- Job: the fixed iron of a two-pole, two-phase induction motor whose rotor turns outside it.
- Datum: the axis and the middle of the stack.
- Support: a tube of 26 h6 enters the bore and grips the lower 21 mm; a shoulder of radius 14 stops the lower end at −15.
- Rotor: bore 68.6 H7, iron 30 mm long, 30 bars.
- Windings: two phases with equal room, each filling two opposite quarters. Each quarter needs about 80 mm² of bare copper at half fill, inside an insulating wall of 1.1 to 1.25 mm and a 0.5 mm closing strip.
- Flux: 0.78 mWb per pole at 50 Hz; keep the yoke near 1.6 T.
- Torque 0.3 N m.
- Quantity: 50,000 a year.

Alternating flux calls for thin sheet, so the core is 60 interlocked stampings of 0.5 mm M400-50A, 30 mm high to match the rotor.

Sixteen slots give each phase eight, four to a quarter, and sixteen doesn't match the rotor's 30 bars. The slots start at radius 21.3. That leaves a yoke of 8.3 mm, which carries half the flux: 0.39 mWb / (8.3 × 30 mm) = 1.6 T. Teeth are parallel, 3 mm wide, so the slots widen outward. Inside the insulation and closing strip about 41.6 mm² remains in each slot, or 20.8 mm² of copper at half fill and 83 mm² in a quarter.

Mouths 2.2 mm wide let the wire in from outside. The bore is 25.97 mm for a 0.03 mm press. The outside is ground to 68 mm, true to the bore, for an air gap of 0.3 mm.

CAD program (build123d, mm):

```python
"""Stator core."""

from math import cos, radians, tan
from build123d import *

STACK = 30
STATOR_R = 34
SLOTS, SLOT_IN, SLOT_OUT, TOOTH_W, SLOT_MOUTH = 16, 21.3, 32.6, 3, 2.2
SLOT_PITCH = 360 / SLOTS
TUBE_R = 13
STATOR_FIT = 0.03


def slot(inset=0.0):
    """Corners of a stator slot between parallel teeth, `inset` inside the iron."""
    half = radians(SLOT_PITCH / 2)
    side = [(x, x * tan(half) - (TOOTH_W / 2 + inset) / cos(half)) for x in (SLOT_IN + inset, SLOT_OUT - inset)]
    return [(x, -y) for x, y in side] + side[::-1]


def punched_slots():
    with BuildSketch() as slots:
        with PolarLocations(0, SLOTS, SLOT_PITCH / 2):
            Polygon(*slot(), align=None)
        fillet(slots.vertices(), 0.6)
    return slots.sketch


stock = 0.0

with BuildPart() as core:
    with BuildSketch():
        Circle(STATOR_R + stock)
        Circle(TUBE_R - STATOR_FIT / 2 - stock, mode=Mode.SUBTRACT)
        add(punched_slots(), mode=Mode.SUBTRACT)
        with PolarLocations(STATOR_R, SLOTS, SLOT_PITCH / 2):
            Rectangle(6, SLOT_MOUTH, mode=Mode.SUBTRACT)
    extrude(amount=STACK / 2, both=True)

result = core.part
```
